- The turning half of a water-lubricated bearing, one on each end of a thruster's rotor. It runs at 1,700 rpm in sea water with sand in it.
- Datum: the shoulder on the rotor tube that it stops against; distances outward.
- Rotor tube: 316 stainless, an end 219.08 mm across and 10 mm long, 212.4 mm bore.
- Laminate journal bearing round it: 236.6 mm bore, with 0.3 mm of play wanted on each side.
- Laminate thrust ring facing it at 13.4, from 213.4 to 236 mm in diameter. Leave a gap of 0.4 mm to it.
- A fixed lip, 210.8 mm across, reaches in to 10.5. The slit round it lets the water in and must be 0.8 mm, so that coarse sand stays out.
- Loads: 1,910 N of thrust, 190 N sideways.
- It must stay tight on the tube when warm.
- 300 a year.

Both running faces belong to one plain ring, 236 mm across and 13 mm long. It has no grooves, since a smooth turning face carries the water film best.

The ring is 316, the same steel as the tube, so both expand alike and the shrink fit keeps its grip when warm. The seat is bored 219 mm, 0.08 mm under the tube's end. Heated by 100 K it grows by about 0.35 mm and drops on freely. Thrust presses the ring against the tube's shoulder, so the fit doesn't have to hold it.

Past the tube's end an inner rim steps in to 212.4 mm. It widens the thrust face to 11 mm and forms the 0.8 mm slit round the lip. The bore is relieved 0.2 mm beyond the tube, so that the shoulder and not the tube's end sets the position.

Bare 316 would score in sand. Journal and thrust face are therefore ground, hard chromed 30 µm and polished, with the seat masked.

CAD program (FreeCAD, mm):

```python
"""Runner. The turning side of a water bearing: journal and thrust face are plain, ground and hard chromed. It is shrunk on the tube, of the same steel, so that its grip stays when warm.

Z points outward along the axis from the middle of the rotor tube; the tube's shoulder, the brief's datum, lies at z = 50.
"""

import FreeCAD as App
import Part
from FreeCAD import Vector

LEAD_IN = 0.5
POT_END = 50
TUBE_BORE_R = 106.2
RUNNER_SEAT_R = 109.5
LAND_END = POT_END
TUBE_END = 60
JOURNAL_R = 118
RUNNER_END = 63
RUNNER = [(JOURNAL_R, LAND_END, 0.3), (JOURNAL_R, RUNNER_END, LEAD_IN), (TUBE_BORE_R, RUNNER_END, 0.3), (TUBE_BORE_R, TUBE_END + 0.2), (RUNNER_SEAT_R, TUBE_END + 0.2),
          (RUNNER_SEAT_R, LAND_END, 0.8)]


def outline(corners):
    """The outline's points in the XZ plane; a corner with a size is chamfered."""
    points = []
    for before, (x, z, *size), after in zip(corners[-1:] + corners[:-1], corners, corners[1:] + corners[:1]):
        corner = Vector(x, 0, z)
        if not size:
            points.append(corner)
            continue
        for p in (before, after):
            along = Vector(p[0] - x, 0, p[1] - z).normalize()
            points.append(corner + along * size[0])
    return points


def figure(corners):
    """The face of an outline, as a half section to revolve about Z."""
    points = outline(corners)
    return Part.Face(Part.makePolygon(points + points[:1]))


result = figure(RUNNER).revolve(Vector(0, 0, 0), Vector(0, 0, 1), 360)
Part.show(result)
```
